A servo's output wheel needs end stops 100 degrees either side of neutral. The wheel has a lug 50 degrees wide, reaching out to 3.3 mm radius. At neutral it points directly away from a fixed 0.99 pin that stands 4.4 from the output axis. Design the piece that the lug runs into.

The space is 0.6 high, between the end of a gear on that pin and the lid. The piece and the gear need 0.1 of float between them. The lug reaches 0.45 up into the space. In plan there is a round room of 3.55 radius about the output axis, joined to a round-ended slot 3.7 wide that runs out to the pin. A collar 4.6 across turns in the middle.

Stall torque is 0.294 N m, and a run into the stop at speed hits harder. It is greased and enclosed. Make 10,000 a year.

The lug sweeps 200 + 50 = 250 degrees, which leaves 110 for solid metal, centred on the pin's side. Its two radial ends are the stops.

A flat plate does this, so it is stamped from hard 301 strip, hole and outline in one stroke. At 0.5 thick it leaves the 0.1 of float. An eye with a 1.05 hole drops over the pin, which locates the plate and takes nearly all of the blow. Nothing fastens it, as the lid shuts it in.

The outline stays 0.15 inside the room all round: 3.4 radius at the ring and 3.4 wide at the eye. The inner radius of 2.4 clears the collar by 0.1.

At stall the lug pushes with 0.294 N m / 2.9 mm, about 100 N. After the 0.15 corner rounds, about 0.7 × 0.45 of flat contact remains, which makes some 320 MPa. Hard 301 bears that easily. The stop is rigid, though, so a full-speed hit goes on into the gear teeth.

The part in build123d (millimetres):

```python
"""Stop plate."""

from collections import namedtuple
from build123d import *

TRAVEL = 100
Stage = namedtuple("Stage", "module pinion wheel shift angle backlash")
STAGES = [Stage(0.12, 12, 44, 0.4, 20, 0.025), Stage(0.12, 12, 50, 0.4, 20, 0.025), Stage(0.16, 14, 41, 0.25, 25, 0.02),
          Stage(0.16, 16, 39, 0.25, 25, 0.015), Stage(0.22, 11, 29, 0.2, 25, 0.015)]
CENTRES = [s.module * (s.pinion + s.wheel) / 2 for s in STAGES]
OUT_Y = 5.75
MAIN_Y = OUT_Y - CENTRES[4]
FIRST_Y = MAIN_Y - CENTRES[1]
MOTOR_Y = FIRST_Y - CENTRES[0]
MAIN_BORE = 1
LOOSE_PLAY = 0.05
STOP_T, STOP_INNER_R, STOP_PLAY, STOP_CORNER = 0.5, 2.4, 0.15, 0.15
LUG_ANGLE = 50
GEAR_ROOM_W = 7.1
PINION_ROOM_W = 3.7


def oval(width, y0=MOTOR_Y, y1=OUT_Y):
    """A slot with round ends about two points of the centre line."""
    with BuildSketch() as plan:
        with Locations((0, (y0 + y1) / 2)):
            SlotCenterToCenter(abs(y1 - y0), width, rotation=90)
    return plan.sketch


def sector(radius, middle, angle):
    with BuildSketch() as plan:
        with BuildLine():
            rim = CenterArc((0, 0), radius, middle - angle / 2, angle)
            Polyline(rim @ 1, (0, 0), rim @ 0)
        make_face()
    return plan.sketch


def stop_plate_outline():
    """About the output's axis: two horns that the lug meets, and an eye on the main pin, which locates it and takes the blow."""
    with BuildSketch() as plan:
        add(sector(GEAR_ROOM_W / 2 - STOP_PLAY, -90, 360 - 2 * TRAVEL - LUG_ANGLE))
        add(oval(PINION_ROOM_W - 2 * STOP_PLAY, MAIN_Y - OUT_Y, 0))
        Circle(STOP_INNER_R, mode=Mode.SUBTRACT)
        fillet([v for v in plan.vertices() if v.Y > MAIN_Y - OUT_Y + 0.1 and abs(v.X) > 1], STOP_CORNER)
    return plan.sketch


with BuildPart() as plate:
    extrude(stop_plate_outline(), STOP_T, dir=(0, 0, 1))
    with Locations((0, MAIN_Y - OUT_Y)):
        Hole((MAIN_BORE + LOOSE_PLAY) / 2)

result = plate.part
```
